Two cabinet frames stand side by side with a 6 mm gap that a foam ring fills, and two of these parts tie them together at the floor, 600 a year. Each rests on the level tops of the two lower frame members, and is screwed into pilot holes for 5.5 tapping screws, 27 mm to either side of the middle of the gap. If the smaller bay, about 90 kg, is dragged along by its neighbour, each part takes up to 450 N.

A flat strap does this job, with one hole in each frame. The holes are 54 apart and 6.2 in diameter; their play takes up small errors between two welded frames.

It is laser cut from 3 mm galvanised steel, 78 x 24 with corners rounded to 3, and tumbled so that no sharp edge is left beside the cables. Beyond each hole's centre there are 12 mm of metal.

At a hole the section is (24 - 6.2) x 3 = 53 mm². The pull of 450 N gives 8 MPa, so the strap is far stronger than needed, and the screws' hold in the thin frame sheet is the limit. The part is the same both ways round and either side up.

The part in CadQuery (millimetres):

```python
"""Baying plate. Ties the depth members of the two bays together"""

import cadquery as cq

INSET = 3  # of a frame from the edge of its bay
MEMBER_ROWS = (24, 49)
CLEAR = 6.2

reach = INSET + MEMBER_ROWS[0]
result = (
    cq.Workplane("XY")
    .box(2 * reach + 24, 24, 3, centered=(True, True, False))
    .edges("|Z")
    .fillet(3)
    .faces(">Z")
    .workplane(origin=(0, 0, 3))
    .pushPoints([(-reach, 0), (reach, 0)])
    .hole(CLEAR)
)
```
